Two leads of a servo motor pass through a window in a cast cheek of a robot. They must not chafe on its rough edge or slip through.

- The window is round and as cast. It narrows from 76 mm on the outer side to about 75 on the inner, through 22 mm of wall.
- The leads are 7 and 3.8 mm thick and cross it 24 mm apart, either side of the centre.
- Both have plugs on their ends and are already laid when this part goes in.
- No screws or threads are available there.
- Grease, dust, 0 to 40 °C and constant vibration.

500 a year.

The plugs are the difficulty: no closed ring passes over them. The grommet is therefore a rubber disc with a hole for each lead and a 1 mm slit from each hole to the rim. It is bent open, slipped over the leads and pushed into the window from the wide side.

It is 78 across and 20 thick, a little less than the wall. The window's taper squeezes it, closes the slits and holds the disc without fasteners. The holes are 0.3 mm smaller than the leads, so they grip.

A disc of the window's own 76 mm is too small for that. In a window of nominal size it is squeezed by 0.1 mm in diameter at its outer face and 1.2 at its inner. Two 1 mm slits take 2 / π = 0.6 mm to shut, so they shut only over the inner half. A cast window of this size can also come out 1.5 mm over; its narrow end is then 76.3 mm, and a 76 mm disc lies loose in it.

At 78 mm, even the largest window squeezes the disc by 0.6 to 1.7 mm, which shuts the slits but for some 0.05 mm at the outer face. One that is 1.5 mm under squeezes it by up to 4.7 mm, or 6%, which rubber bears; soapy water helps it in.

NBR stands grease. The disc has the same section all through, so it is cut from 20 mm sheet by water jet and needs no mould, which 500 a year would hardly repay. The cut starts in a slit and so leaves no mark in a gripping hole.

The model, in CadQuery:

```python
"""Window grommet. Slit from each hole to the rim; the window's draft squeezes it shut."""

import math

import cadquery as cq

CLAMP_LENGTH = 20
PAD_SLIT = 1
ONE_MOTOR = {"power": 7, "signal": 3.8}
CHEEK_WINDOW = (20, 478, 38)
GROMMET_SQUEEZE = 1  # on the radius: the window can be cast 1.5 too wide
GROMMET_HOLES = {"power": 12, "signal": -12}

grommet = cq.Workplane("XY").circle(CHEEK_WINDOW[2] + GROMMET_SQUEEZE).extrude(CLAMP_LENGTH)
for lane, x in GROMMET_HOLES.items():
    hole = cq.Workplane("XY").moveTo(x, 0).circle(ONE_MOTOR[lane] / 2 - 0.15).extrude(CLAMP_LENGTH)
    slit = (
        cq.Workplane("XY")
        .moveTo(x + math.copysign(CHEEK_WINDOW[2] / 2, x), 0)
        .rect(CHEEK_WINDOW[2], PAD_SLIT)
        .extrude(CLAMP_LENGTH)
    )
    grommet = grommet.cut(hole).cut(slit)

result = grommet
```
